A rib at station 335 of each wing of a survey aircraft, at the inner end of the motor controllers' bay. Coordinates are (aft, up) from the leading edge on the centre plane, in the chord plane.

- Local wing: leading edge at 33, chord 331 mm, 14% thick, getting smaller outward. Skins are 0.9 mm thick and bonded to the rib.
- A nose strip fills the first 11 mm behind the leading edge.
- Passing through: spar, 18 mm across, at (179, 5); joiner sleeves, 27 mm at (145, 9) and 18 mm at (252, 5). All must slide, since the skins move with temperature.
- Cables for two controllers and a servo need 42 × 18 mm at (216, 7).
- The rear sleeve presses with about 160 N at 4 g.
- The same piece should serve both wings; 200 a year.
- Damp air, -20 to 45 °C.

All the features go straight through, so this is a flat job: birch aircraft plywood, 3 mm, laser-cut and varnished against damp. A flat rib turned over fits the other wing.

The outline is drawn at the outer face, the smaller of the two, and set in 1.05 mm for skin and adhesive. The tapering skins then close without riding on an edge. It starts 11.1 mm behind the leading edge, clear of the nose strip, and ends at 90% of the chord, where the wing gets too thin to need it.

The spar's hole has 0.2 mm of play and the sleeves' 0.3 mm, so they slide. The rear sleeve's 160 N on 18 × 3 mm is only 3 MPa. The tightest place is the strip of about 4 mm under that sleeve, which the bonded skin backs.

The cable window has 4 mm corners. Ahead of the main sleeve there is spare wood, so two holes of 20 and 28 mm lighten it.

CAD program (build123d, mm):

```python
"""Bay rib."""

from collections import namedtuple
from math import atan, cos, degrees, pi, sqrt
from build123d import *

GLUE = 0.1
PLY, THICK_PLY, HEAVY_PLY = 3, 4, 6
Foil = namedtuple("Foil", "length sweep root tip thick camber edge hinge")
WING_FOIL = Foil(length=1470, sweep=144, root=375, tip=184, thick=0.14, camber=8, edge=1.2, hinge=0.75)
CAMBER_PEAK = 0.45
DIHEDRAL, INCIDENCE = 1.2, 2
PANEL = Pos(0, 523, 306.5) * Rot(0, -DIHEDRAL, 0)
WING = PANEL * Rot(-INCIDENCE, 0, 0)
ROOT_X, SKIN = 140, 0.9
Joiner = namedtuple("Joiner", "y z d bore reach")
MAIN_JOINER, REAR_JOINER = Joiner(668, 317.5, 25, 21, 534), Joiner(775, 309.5, 16, 14, 344)
SLEEVE_WALL = 1
SPAR_Y = 179
SPAR_Z = 5
SPAR_D = 18
BOOM_X = 511
POST_W = 16
BOOM_RIB_GAP = POST_W + 0.3
AILERON = (852, 1438)
FLAP_GAP = 1.5
WIRE_D = 2
WEB_AHEAD = 13
HINGE_RIB_X, LUG_H = 1145, 9
SERVO_FRAME = (80, 66)
Rib = namedtuple("Rib", "x t holes")
RIBS = {
    "root": Rib(ROOT_X + HEAVY_PLY / 2, HEAVY_PLY, ((48, 3, 20),)),
    "latch": Rib(205, PLY, ((54, 3, 20),)),
    "bay": Rib(335, PLY, ((68, 3, 20), (105, 6, 28))),
    "inner boom": Rib(BOOM_X - (BOOM_RIB_GAP + HEAVY_PLY) / 2, HEAVY_PLY, ((82, 3, 14), (246, 9, 7))),
    "outer boom": Rib(BOOM_X + (BOOM_RIB_GAP + HEAVY_PLY) / 2, HEAVY_PLY, ((84, 3, 14), (246, 9, 7))),
    "aileron": Rib(AILERON[0] - FLAP_GAP - PLY / 2, PLY, ((118, 4, 16), (149, 6, 23), (208, 8, 20), (244, 8, 14))),
    "servo": Rib(HINGE_RIB_X - SERVO_FRAME[0] - PLY - 2 * GLUE, PLY, ((146, 5, 17), (210, 7, 17), (242, 7, 13))),
    "hinge": Rib(HINGE_RIB_X, PLY, ((150, 5, 15), (210, 8, 17), (242, 7, 12))),
    "tip": Rib(AILERON[1] + FLAP_GAP + PLY / 2, PLY, ((206, 7, 13), (238, 7, 11))),
}
RIB_FACES = {name: (rib.x - rib.t / 2, rib.x + rib.t / 2) for name, rib in RIBS.items()}
NOSE_DEPTH = 11
CORE_END = 0.9
FRONT_LATCH, REAR_LATCH = (97, 34), (291, 24)  # place along the chord, width
LATCH_L = 62
LATCH_H = 9
LATCH_PLAY = 0.4
BEARER_W = 30
PLUG = (14, 42, 16)
ROOT_PLUG_Y = 216
ROOT_PLUG_Z = 7
BOOM = PANEL * Pos(BOOM_X, 141, -35.5)
POST_YS = (-29, 142)
POST_TOP = 27
HARD_POINT = (BOOM_RIB_GAP + 2 * HEAVY_PLY, 15.875, 9.525)
BOOM_PLUG_Y = 75
BARREL_Z = 40
BARREL_WINDOW = (43, 8)


def at(frame, x=0, y=0, z=0):
    """A point of a frame."""
    return (frame * Pos(x, y, z)).position


def way(frame, x=0, y=0, z=0):
    """A direction of a frame."""
    return at(frame, x, y, z) - frame.position


def steps(a, b, count):
    return [a + (b - a) * k / count for k in range(count + 1)]


def closed(edge):
    return Wire([edge, Edge.make_line(edge @ 1, edge @ 0)])


def planform(foil, x):
    """Leading edge and chord at a station."""
    return foil.sweep * x / foil.length, foil.root + (foil.tip - foil.root) * x / foil.length


def ordinate(foil, chord, s, side):
    """NACA four-digit section with a blunt trailing edge: height at the share s of the chord; side 0 is the mean line."""
    half = 5 * foil.thick * chord * (0.2969 * sqrt(s) - 0.126 * s - 0.3516 * s ** 2 + 0.2843 * s ** 3 - 0.1036 * s ** 4) + foil.edge * s
    reach = CAMBER_PEAK if s < CAMBER_PEAK else 1 - CAMBER_PEAK
    return foil.camber * (1 - ((s - CAMBER_PEAK) / reach) ** 2) + side * half


def surface(foil, x, y, side):
    lead, chord = planform(foil, x)
    return ordinate(foil, chord, min(max((y - lead) / chord, 0), 1), side)


def foil_side(foil, lead, chord, side, wall=0, end=1):
    """Points of one side, from the leading edge aft, taken in by a wall (a size, or a function of y and z), to a share of the chord or, with None, to the trailing edge's wall."""
    points, end = [], end or 1 - wall / chord
    for t in steps(0, 1, 14):
        s = end * (1 - cos(t * pi / 2))
        y, z = lead + s * chord, ordinate(foil, chord, s, side)
        normal = Vector(0, side * (ordinate(foil, chord, s + 1e-5, side) - z), -side * 1e-5 * chord).normalized() if s else Vector(0, 1, 0)
        points.append(Vector(0, y, z) + normal * (wall(y, z) if callable(wall) else wall))
    return points


def foil_wire(frame, foil, lead, chord, wall=0, end=1):
    upper, lower = (foil_side(foil, lead, chord, side, wall, end) for side in (1, -1))
    points = [at(frame, *p) for p in upper[::-1] + lower[1:]]
    return closed(Edge.make_spline(points, parameters=list(range(len(points)))))


def chord_line(foil, share, x):
    """A frame on the mean line at a share of the chord, with its x along the span."""
    lead, chord = planform(foil, x)
    swept = atan((foil.sweep + share * (foil.tip - foil.root)) / foil.length)
    return Pos(x, lead + share * chord, ordinate(foil, chord, share, 0)) * Rot(0, 0, degrees(swept))


def hinge(foil, x):
    return chord_line(foil, foil.hinge, x)


def latch_frame(y):
    """On the wing's upper skin at the root joint."""
    x = ROOT_X + LATCH_L / 3
    slope = (surface(WING_FOIL, x, y + 10, 1) - surface(WING_FOIL, x, y - 10, 1)) / 20
    return Pos(ROOT_X, y, surface(WING_FOIL, x, y, 1)) * Rot(degrees(atan(slope)), 0, 0)


WING_LATCHES = [(latch_frame(y), width) for y, width in (FRONT_LATCH, REAR_LATCH)]
ROOT_PLUG = Pos(ROOT_X, ROOT_PLUG_Y, ROOT_PLUG_Z)
BOOM_IN_WING = WING.inverse() * BOOM


def on_rib(frame):
    """A frame of the wing, as a place in a rib's sketch."""
    across = way(frame, y=1)
    return Pos(frame.position.Y, frame.position.Z) * Rot(0, 0, degrees(atan(across.Z / across.Y)))


name = "bay"

x, thickness, holes = RIBS[name]
pivot, outer_face = hinge(WING_FOIL, x), RIB_FACES[name][1]
with BuildPart() as piece:
    with BuildSketch(Plane.YZ):
        add(Plane.YZ.to_local_coords(Face(foil_wire(Location(), WING_FOIL, *planform(WING_FOIL, outer_face), SKIN + 1.5 * GLUE, CORE_END))))
        if name not in ("root", "tip"):
            with Locations((planform(WING_FOIL, outer_face)[0] + NOSE_DEPTH + GLUE, 0)):
                Rectangle(60, 60, align=(Align.MAX, Align.CENTER), mode=Mode.SUBTRACT)
        with Locations((SPAR_Y, SPAR_Z)):
            Circle(SPAR_D / 2 + GLUE, mode=Mode.SUBTRACT)
        for y, z, d in holes:
            with Locations((y, z)):
                Circle(d / 2, mode=Mode.SUBTRACT)
        for joiner in (j for j in (MAIN_JOINER, REAR_JOINER) if x < j.reach):
            centre = at(WING.inverse(), x, joiner.y, joiner.z)
            with Locations((centre.Y, centre.Z)):
                Circle(joiner.d / 2 + SLEEVE_WALL + 1.5 * GLUE, mode=Mode.SUBTRACT)
        if name == "inner boom":
            with Locations(on_rib(BOOM_IN_WING * Pos(0, BOOM_PLUG_Y, BARREL_Z))):
                SlotOverall(*BARREL_WINDOW, mode=Mode.SUBTRACT)
        elif x < BOOM_X:  # the plug, or its leads
            with Locations(on_rib(ROOT_PLUG)):
                if name == "root":
                    Rectangle(PLUG[1] + 2 * GLUE, PLUG[2] + 2 * GLUE, mode=Mode.SUBTRACT)
                else:
                    RectangleRounded(PLUG[1], PLUG[2] + 2, 4, mode=Mode.SUBTRACT)
        if name in ("root", "latch"):
            for frame, width in WING_LATCHES:
                with Locations(on_rib(frame) * Pos(0, -LATCH_H - THICK_PLY / 2)):
                    Rectangle(BEARER_W + 2 * GLUE, THICK_PLY + 2 * GLUE, mode=Mode.SUBTRACT)
                    if name == "root":
                        with Locations((0, THICK_PLY / 2 - GLUE)):
                            Rectangle(max(width + 2 * LATCH_PLAY, BEARER_W + 2 * GLUE), 20, align=(Align.CENTER, Align.MIN), mode=Mode.SUBTRACT)
        if "boom" in name:
            with Locations(*(on_rib(BOOM_IN_WING * Pos(0, y, POST_TOP + HARD_POINT[2] / 2)) for y in POST_YS)):
                Rectangle(HARD_POINT[1] + 2 * GLUE, HARD_POINT[2] + 2 * GLUE, mode=Mode.SUBTRACT)
        with Locations(on_rib(pivot)):
            if AILERON[0] < x < AILERON[1]:  # ends at the rear web
                with Locations((-WEB_AHEAD - PLY - GLUE, 0)):
                    Rectangle(120, 60, align=(Align.MIN, Align.CENTER), mode=Mode.SUBTRACT)
            if name == "hinge":
                with Locations((-WEB_AHEAD, 0)):
                    SlotCenterToCenter(2 * WEB_AHEAD, LUG_H)
            if name in ("aileron", "hinge", "tip"):
                Circle(WIRE_D / 2 + 0.05, mode=Mode.SUBTRACT)
    extrude(amount=thickness / 2, both=True)

result = piece.part
```
